This shell closes a toy quadcopter over its four rotor drives and circuit board. In mm: z from the floor; x, y along and across each diagonal arm; X, Y for the body, tail at -Y.
- Lower shell: seam z=16, waists 37 from centre, pods radius 16 at x=112.5; 1.7 x 6 screws come up with heads at (46, 0, 22.4) and (87, ±4.6, 16.4), through 1.2 mm, into sockets Ø3.5 and 1 deep
- Bearing tube: Ø5.6 at x=112.5, top z=32.5; its shoulders push up with 0.5 N at z=31.1
- Motor: Ø7 at x=100.5, top z=26.5; must stay down and get air
- Guard: sits on z=21.2; Ø1.5 pegs 10.2 from the rotor axis, at ±51° to the arm; 1.7 screw at x=130.5
- Switch: top z=18.8, Y=-30 to -34.5; 2 x 1.5 lever leaves at z=16.6, travel 2
- Board plugs reach z=29
- Blades sweep above z=42
- 100,000 a year

Moulded ABS, 0.9 mm thick, suits a light cover that is parted at the seam. Every vent is a slot cut straight up and the switch's slot is open at the seam, so neither needs a slide.

The screw bosses are 3.4 mm across with 1.35 mm pilots, and 4.8 mm of each screw bites. They end on the floors of the lower shell's sockets.

Over each rotor the skin rises to a tower at z=32. A 5.75 mm hole guides the bearing tube, and a 0.5 mm ring lengthens it to 1.4 mm. The tube's shoulders press on the tower's underside, so lift passes straight into the shell.

A rib stands 0.25 mm above each motor's rim and stops it from climbing out. Another holds the switch down.

The guard's screw passes a 1.9 mm hole in a boss outside the pod. The dome peaks at z=39, which clears the plugs and stays under the blades.

CAD program (FreeCAD, mm):

```python
"""Upper shell."""

import math
import FreeCAD as App
import Part
from FreeCAD import Vector

ARM = 112.5  # centre to rotor axis
ARM_ANGLES = (45, 135, 225, 315)
SEAM = 16
SKIN = 0.9
DRAFT = 0.6
WAIST, ARM_HALF, ARM_END = 37, 6, 104  # centre to the seam between two arms; half width that an arm tends to; its end inside the pod
ARM_RISE, DOME_RISE, DOME_SPREAD = 11, 12, 44
FULLNESS = 0.9  # 1 would be an elliptic section, without draft at the seam
POD_R, POD_TOP, POD_ROUND, POD_LEAN = 16, 21.2, 4, 0.5
TOWER_TOP, TOWER_HOLE, TOWER_RING_D, TOWER_RING_H = 32, 5.75, 9, 0.5
COWL = [(SEAM, -27.2, 8.2, 12.5, 0), (21, -26, 7.8, 11.8, 0.1), (25, -23.8, 7.1, 10.5, 0.3), (28.5, -20.4, 6.2, 8.5, 0.55), (31, -15.8, 5.3, 6.4, 0.85), (TOWER_TOP, -11.5, 4.8, 5.2, 1)]
LUG_X = 18
LUG_D = 5.2
VENT_W, VENT_SLANT = 1.2, 22
WAIST_VENTS = [(3.8, 32, 4), (11.2, 33.6, 3.4), (18.6, 36.6, 2.6)]  # along the waist, from the centre, length
ARM_VENT_X, ARM_VENT_PITCH, ARM_VENT_Y, ARM_VENT_LENGTHS = 79, 3.1, 5.8, (3.8, 4.2, 4.4, 4.2, 3.4, 2)
COWL_VENT_X, COWL_VENT_Y, COWL_VENT_L = (-10.1, -7.5), 9.3, 2.4
PILOT, PILOT_L, CLEAR, BOSS_D = 1.35, 6.5, 1.9, 3.4
ROOT_X, ROOT_JOINT, NECK_X, NECK_Y, NECK_JOINT = 46, 23.6, 87, 4.6, 17.6  # at a joint's height, boss and well meet
SHELL_SCREWS = [(ROOT_X, 0, ROOT_JOINT), (NECK_X, NECK_Y, NECK_JOINT), (NECK_X, -NECK_Y, NECK_JOINT)]
RIB = 0.9
MODULE = 0.3
PINION_TEETH = 11
GEAR_TEETH = 69
MOTOR_X = -MODULE * (PINION_TEETH + GEAR_TEETH) / 2
MOTOR_D = 7
MOTOR_L = 20
MOTOR_Z = 6.5
SPOKE_ANGLES = (-51, 0, 51)
GUARD_PEG_R = 10.2
GUARD_PEG_D = 1.5
ROOF_Z = 13.3
ROOF_T = 1.1
ROOF_TOP = ROOF_Z + ROOF_T
SWITCH_W = 4.4
SWITCH_H = 4.5
SWITCH_Y = -30
SWITCH_TRAVEL = 2
LEVER = (2, 1.5, 4)
SWITCH_Z = ROOF_TOP + SWITCH_W / 2
LEAN = math.tan(math.radians(DRAFT))
Z_AXIS = Vector(0, 0, 1)


def arms(x=0, y=0, z=0):
    """The same place on all four arms."""
    return [App.Placement(Vector(), App.Rotation(Z_AXIS, angle)) * App.Placement(Vector(x, y, z), App.Rotation()) for angle in ARM_ANGLES]


def placed(shape, places):
    """Copies of a shape, one at each place."""
    return [shape.transformed(place.toMatrix()) for place in places]


def polar(radius, angle):
    return radius * math.cos(math.radians(angle)), radius * math.sin(math.radians(angle))


def post(d, root, tip):
    """A round boss or core pin with draft, d across at its tip."""
    return Part.makeCone(d / 2, d / 2 + LEAN * abs(tip - root), abs(tip - root), Vector(0, 0, tip), Vector(0, 0, root - tip))


def pilot(mouth, floor, d=PILOT):
    """The cored hole for a tapping screw, with draft and a lead-in."""
    way = math.copysign(1, floor - mouth)
    return post(d - LEAN * abs(floor - mouth), mouth, floor).fuse(Part.makeCone(0.7 * d, d / 2 - 0.1, 0.5, Vector(0, 0, mouth), Vector(0, 0, way)))


def rib(length, width, root, tip):
    """A rib with draft, length by width at its tip."""
    grow = 2 * LEAN * abs(tip - root)
    wires = []
    for z, more in ((tip, 0), (root, grow)):
        x, y = (length + more) / 2, (width + more) / 2
        wires.append(Part.makePolygon([Vector(-x, -y, z), Vector(x, -y, z), Vector(x, y, z), Vector(-x, y, z), Vector(-x, -y, z)]))
    return Part.makeLoft(wires, True, True)


def slot(length, x, y, angle=90):
    """The cutter for one vent, upwards from just above the seam."""
    r = VENT_W / 2
    h = length / 2 - r
    outline = [
        Part.LineSegment(Vector(-h, -r, 0), Vector(h, -r, 0)),
        Part.Arc(Vector(h, -r, 0), Vector(h + r, 0, 0), Vector(h, r, 0)),
        Part.LineSegment(Vector(h, r, 0), Vector(-h, r, 0)),
        Part.Arc(Vector(-h, r, 0), Vector(-h - r, 0, 0), Vector(-h, -r, 0)),
    ]
    cutter = Part.Face(Part.Wire([curve.toShape() for curve in outline])).extrude(Vector(0, 0, top - SEAM))
    cutter.Placement = App.Placement(Vector(x, y, SEAM + 1), App.Rotation(Z_AXIS, angle))
    return cutter


def rim_y(x):
    """Half the width of the body at the seam, x along an arm."""
    return math.sqrt((WAIST**4 / 4 + ARM_HALF**2 * (x * x - WAIST**2)) / (x * x - ARM_HALF**2))


def skin_height(x, y):
    """How far the skin stands above the seam."""
    r = math.hypot(x, y)
    out = (x * y) ** 2 / (WAIST**4 / 4 + ARM_HALF**2 * (r * r - WAIST**2))  # 0 on the spines, 1 at the seam
    crown = ARM_RISE + DOME_RISE * math.exp(-((r / DOME_SPREAD) ** 2))
    edge = math.sqrt(1 - FULLNESS)
    return crown * (math.sqrt(1 - FULLNESS * out) - edge) / (1 - edge)


def skin_point(u, v, inset):
    """A point on one flank of an arm, inset under the skin: u from the centre to the pod, v from the spine to the seam."""
    rim_x = WAIST / math.sqrt(2) * (1 - u) + ARM_END * u
    across = 0.6 * math.sin(v * math.pi / 2) + 0.4 * v
    x, y = ARM_END * u + (rim_x - ARM_END * u) * across, rim_y(rim_x) * across
    z, step = skin_height(x, y), 0.001
    slope_x = (skin_height(x + step, y) - skin_height(x - step, y)) / (2 * step) if u < 1 else 0
    slope_y = (skin_height(x, y + step) - skin_height(x, y - step)) / (2 * step)
    inward = Vector(slope_x, slope_y, -1).normalize()
    if v == 1:
        level = 1 - inward.z**2
        inward = Vector(inward.x / level, inward.y / level, 0)
    return Vector(x + inset * inward.x, y + inset * inward.y, SEAM + z + inset * inward.z)


def star(inset):
    """The X-shaped body above the seam: eight like flanks, closed at the seam and at the arms' ends."""
    surface = Part.BSplineSurface()
    surface.approximate(
        Points=[[skin_point(i / 20, j / 12, inset) for j in range(13)] for i in range(21)],
        DegMin=3,
        DegMax=3,
        Continuity=2,
        Tolerance=0.01,
        ParamType="ChordLength",
    )
    flank = surface.toShape()
    pair = [flank, flank.mirror(Vector(), Vector(0, 1, 0))]
    arch = [max(face.Edges, key=lambda e: e.CenterOfMass.x) for face in pair]
    sill = Part.makeLine(*(min(edge.Vertexes, key=lambda v: v.Z).Point for edge in arch))
    end = Part.Face(Part.Wire([*arch, sill]))
    faces = [face.transformed(place.toMatrix(), True) for place in arms() for face in (*pair, end)]
    rim = [edge for face in faces for edge in face.Edges if abs(edge.CenterOfMass.z - SEAM) < 0.001]
    faces.append(Part.Face(Part.Wire(Part.sortEdges(rim)[0])))
    body = Part.makeCompound(faces)
    body.sewShape()
    return Part.makeSolid(body.Shells[0])


def pod(inset):
    """The upper half of a pod: a round cap, with the cowl that covers the motor."""
    end = POD_TOP - inset
    cap = Part.makeCone(POD_R - inset, POD_R - POD_LEAN - inset, end - SEAM, Vector(0, 0, SEAM))
    cap = cap.makeFillet(POD_ROUND - inset, [e for e in cap.Edges if e.CenterOfMass.z > end - 0.01])
    cap = cap.rotated(Vector(), Z_AXIS, 180)  # its seam line lies under the cowl
    sections = []
    for z, inner, outer, width, flat in COWL:
        centre = Vector((inner + outer) / 2, 0, z - inset * flat)
        ellipse = Part.Ellipse(centre, (outer - inner) / 2 - inset, width - inset * (1 - flat / 4))
        sections.append(Part.Wire([ellipse.toShape()]))
    cowl = Part.makeLoft(sections, True, False, False, 8)
    return cap.fuse(cowl).removeSplitter()


def skin(inset=0.0):
    """Body and pods above the seam, as one solid."""
    return star(inset).multiFuse(placed(pod(inset), arms(ARM))).removeSplitter()


def hollow(fittings):
    """A half shell with its bosses and ribs, which end in the wall."""
    outer, inner = skin(), skin(SKIN)
    room = inner.cut(fittings)
    return outer.cut(room)


top = SEAM + ARM_RISE + DOME_RISE
fittings = []
for x, y, joint in SHELL_SCREWS:
    fittings += placed(post(BOSS_D, top, joint), arms(x, y))
# keeps the motor in its seat, by its rim
fittings += placed(rib(RIB, MOTOR_D - 2, top, MOTOR_Z + MOTOR_L + 0.25), arms(ARM + MOTOR_X + MOTOR_D / 2 - RIB))
# holds the switch down
fittings.append(rib(RIB, SWITCH_H + 1, top, ROOF_TOP + SWITCH_W).translated(Vector(0, SWITCH_Y - SWITCH_H / 2 - 1, 0)))
half = hollow(fittings)

lugs = placed(post(LUG_D, SEAM, POD_TOP), arms(ARM + LUG_X))
# ring round the bearing tube's hole
rings = placed(Part.makeCone(TOWER_RING_D / 2, TOWER_RING_D / 2 - TOWER_RING_H, TOWER_RING_H), arms(ARM, 0, TOWER_TOP))
shell = half.multiFuse(lugs + rings).removeSplitter()

cuts = placed(post(CLEAR, POD_TOP, SEAM), arms(ARM + LUG_X))
for x, y, joint in SHELL_SCREWS:  # each boss is cored to the skin
    cuts += placed(pilot(joint, joint + PILOT_L), arms(x, y))
# seat of the bearing tube
seat = Part.makeCylinder(TOWER_HOLE / 2, SKIN + TOWER_RING_H).fuse(Part.makeCone(TOWER_HOLE / 2 + 0.2, TOWER_HOLE / 2, 0.3))
cuts += placed(seat, arms(ARM, 0, TOWER_TOP - SKIN))
for side in (-1, 1):
    for along, out, length in WAIST_VENTS:
        vent = slot(length, side * along, out)
        cuts += [vent.rotated(Vector(), Z_AXIS, angle) for angle in (0, 90, 180, 270)]
    for k, length in enumerate(ARM_VENT_LENGTHS):
        cuts += placed(slot(length, ARM_VENT_X - k * ARM_VENT_PITCH, side * ARM_VENT_Y, 90 + side * VENT_SLANT), arms())
    for x in COWL_VENT_X:
        cuts += placed(slot(COWL_VENT_L, ARM + x, side * COWL_VENT_Y), arms())
    x, y = polar(GUARD_PEG_R, side * SPOKE_ANGLES[-1])
    cuts += placed(Part.makeCylinder(GUARD_PEG_D / 2 + 0.08, top - SEAM), arms(ARM + x, y, SEAM + 1))  # for the guard's pegs
# slot for the switch's lever
lever_slot = LEVER[0] + SWITCH_TRAVEL + 1
cuts.append(Part.makeBox(lever_slot, 4, 4, Vector(-lever_slot / 2, -WAIST - 2, SWITCH_Z + LEVER[1] / 2 + 0.4 - 4)))

result = shell.cut(cuts)
Part.show(result)
```
